Behind two front doors of a laser cutter lie the scrap trays, and this is the right-hand door, 300 a year, which must open at least 100° by hand and close flush with the cabinet's front. From the centre line between the doors and the front face, its half of the opening runs 812 mm to the jamb and is 583.5 mm high; it turns on two 8 mm pins 791 mm out and 10 mm deep, stands on a 3 mm washer on the sill, and has stiffening bars 4 mm thick and up to 23 mm deep inside its top and bottom. It shuts against the left door's tongue, which reaches 15 mm past the centre line at 18 mm depth, and is held by a flush lock with a 93.6 x 21.6 mm body, whose 72 mm cam swings from along the body to across it and must catch behind a post ending 25 mm past the centre line.

A flat sheet this size would flap, so the door is a pan: 1.5 mm DC01 steel, laser-cut, with all four edges folded back 18 mm. That depth lands the free edge on the tongue. The flanges stop 3.5 mm short of each corner, so the folds don't collide.

The face is 808 x 577.5 mm. That leaves 3 mm at jamb, sill and lintel, and 1 mm to the centre line.

The pivot holes are 8.2 mm, 18 mm from the outer edge and 10 mm behind the face. The front corner, rounded to 3 mm by the bend, then reaches 19.6 mm from the axis and passes the jamb, which is 21 mm away. The door opens until its face meets the front skin, at 2 × arctan(21 / 10) = 129°.

The lock's cut-out stands upright, so the cam locks sideways. Its middle is 64 mm from the free edge, 40 mm from the post's edge, and the 72 mm cam reaches 32 mm behind the post.

CAD program (OpenSCAD, mm):

```openscad
// Right door. Its origin is the middle of its front face: x points to the jamb, y up and z out of the cabinet.

$fn = 96;
eps = 0.01;

WIDTH = 1960;
BASE_Z = 150;
SEAM_Z = 800;
MID = WIDTH / 2;
T = 1.5;  // sheet steel; every bend has an inside radius of one thickness
TUBE = 40;
SILL_Z = BASE_Z + TUBE;
RAIL_X = 148;
JAMB_X = RAIL_X + TUBE / 2;
TOP_RAIL_H = 25;
LINTEL_Z = SEAM_Z - T - TOP_RAIL_H;
RETURN = 18;
DOOR_GAP = 3;
PIVOT_IN = 18;
PIVOT_DEEP = 10;
PIVOT_HOLE = 8.2;
DOOR_W = MID - JAMB_X - DOOR_GAP - 1;
DOOR_H = LINTEL_Z - SILL_Z - 2 * DOOR_GAP;
DOOR_LOCK = [64 - DOOR_W / 2, -10];
LOCK_CUTOUT = [94, 22];
LOCK_R = 2;

// A rectangle from bottom to top with its two top corners rounded.
module arch(width, bottom, top, radius) {
    hull() {
        translate([-width / 2, bottom])
            square([width, top - radius - bottom]);
        for (side = [-1, 1])
            translate([side * (width / 2 - radius), top - radius])
                circle(radius);
    }
}

// The section of a sheet with a flange folded down at each end.
module folded(width, depth, t = T) {
    difference() {
        arch(width, -depth, 0, 2 * t);
        arch(width - 2 * t, -depth - eps, -t, t);
    }
}

// A sheet with its face on z = 0 and four flanges folded down, relieved at the corners.
module pan(width, height, depth = RETURN, t = T) {
    relief = 2 * t + 0.5;
    rotate([90, 0, 0])
        linear_extrude(height - 2 * relief, center = true)
            folded(width, depth, t);
    rotate([90, 0, 90])
        linear_extrude(width - 2 * relief, center = true)
            folded(height, depth, t);
}

module right_door() {
    difference() {
        pan(DOOR_W, DOOR_H);

        // pivot holes
        translate([DOOR_W / 2 - PIVOT_IN, 0, -PIVOT_DEEP])
            rotate([90, 0, 0])
                cylinder(d = PIVOT_HOLE, h = 2 * DOOR_H, center = true);

        // lock cutout
        translate([DOOR_LOCK[0], DOOR_LOCK[1], -T - eps])
            linear_extrude(T + 2 * eps)
                offset(r = LOCK_R)
                    square([LOCK_CUTOUT[1] - 2 * LOCK_R, LOCK_CUTOUT[0] - 2 * LOCK_R], center = true);
    }
}

right_door();
```
